Rear cover of a robot joint's motor, wanted 300 times a year. z = 0 is the motor case's rear face, positive backward; angles start at the joint's x axis.

In front: a case of ø122 with a ø106 bore, held by four M4 on ø114 at 45°. The rotor's rear bearing, 35 × 47 × 7, starts at z −4, with a 1 mm wave washer behind it that loads the outer ring only. The 35 mm shaft goes on through.

Behind, all on one face at z 8: a ø80 brake of 8 N m with three M3 on ø71, the first at 90°; three M3 spacers on ø104, the first at 0°; two ø12 heat-conducting posts with M3 pins on ø94.5 at 156° and 204°. Three 4.2 mm motor leads come out together at 180° and must miss the brake.

This cover sets the rotor's rear bearing true to the motor, so its bearing seat and spigot are turned in one chucking. Aluminium 6061-T6 also passes heat from the two posts into the case.

The ø122 flange is 8 mm thick. A ø105.96 spigot, 4 mm long, centres it in the case with 0.04 mm of play. The bearing seat is ø47 and 8 mm deep: 7 for the bearing and 1 for the wave washer. Behind it a 4 mm lip with a ø41 hole backs the washer and clears the shaft.

The leads need about 9 mm as a bundle. Their 9.5 mm hole lies 47.25 mm from the axis, so its inner edge is at 42.5, outside the brake's 40. The M3 holes all stop short of the winding's side, so that no chips or screw ends reach it. Those for the brake and the posts have 7.5 mm of thread and are drilled 8.5 mm deep. At that depth the three on ø104 would pass the 8 mm flange and break out of the spigot's root by 0.27 mm. So these three are 7 mm deep with 6 mm of thread, which takes the spacers' 6 mm pins and leaves 0.8 mm of flange where the holes reach out past the spigot.

The part in CadQuery (millimetres):

```python
"""Bearing plate 40. Here z = 0 is the front face of the joint's barrel; the motor case's rear face, the brief's z = 0, lies at z = 126."""

import cadquery as cq

PITCH = 0.5  # M3
CORE = 2.5
THREAD = 3
CLEAR = 4.5  # M4
LEAD_IN = 0.5  # chamfer on seats and spigots

case = 122
stator = 106
bearing = 47
brake = 80
studs = 104  # circle
motor_leads = 9.5  # the hole for all three
BEARING_W, WAVE_WASHER, PLATE_T, PLATE_SPIGOT = 7, 1, 8, 4
POST_D, POST_ANGLE = 12, 24  # two aluminium posts lead the bridge's heat from the board's carrier to the bearing plate

case_end = 126
rear = case_end + PLATE_T
seat, spigot = bearing / 2, stator / 2 - 0.02
front = case_end - PLATE_SPIGOT
pocket = front + BEARING_W + WAVE_WASHER


def tapped(thread_depth):
    """The cutter of a tapped hole, down from the origin."""
    r, depth = CORE / 2, thread_depth + 2 * PITCH
    profile = [
        (0, 0),
        (THREAD / 2, 0),
        (THREAD / 2, -thread_depth),
        (r, -thread_depth),
        (r, -depth),
        (0, -depth - 0.6 * r),
    ]
    return cq.Workplane("XZ").polyline(profile).close().revolve(360, (0, 0, 0), (0, 1, 0)).val()


profile = [
    (seat, front + LEAD_IN),
    (seat + LEAD_IN, front),
    (spigot - LEAD_IN, front),
    (spigot, front + LEAD_IN),
    (spigot, case_end),
    (case / 2, case_end),
    (case / 2, rear - LEAD_IN),
    (case / 2 - LEAD_IN, rear),
    (seat - 3, rear),
    (seat - 3, pocket),
    (seat, pocket),
]
plate = cq.Workplane("XZ").polyline(profile).close().revolve(360, (0, 0, 0), (0, 1, 0))

deep, shallow = tapped(7.5), tapped(6)
lead_radius = stator / 2 - motor_leads / 2 - 1  # where the motor's leads come through the bearing plate, on the bulge's side

result = (
    plate.faces(">Z")
    .workplane(origin=(0, 0, rear))
    # Four through bolts hold bearing plate and motor case on the reducer, outside the stator.
    .polarArray((case + stator) / 4, 45, 360, 4)
    .hole(CLEAR)
    # Brake
    .polarArray((brake - 9) / 2, 90, 360, 3)
    .eachpoint(lambda loc: deep.moved(loc), True, combine="cut")
    # Posts
    .polarArray((brake + POST_D + 2.5) / 2, 180 - POST_ANGLE, 2 * POST_ANGLE, 2)
    .eachpoint(lambda loc: deep.moved(loc), True, combine="cut")
    # Studs: shallower, as they reach out past the spigot, where only the flange is left
    .polarArray(studs / 2, 0, 360, 3)
    .eachpoint(lambda loc: shallow.moved(loc), True, combine="cut")
    # Motor leads
    .pushPoints([(-lead_radius, 0)])
    .hole(motor_leads)
)
```
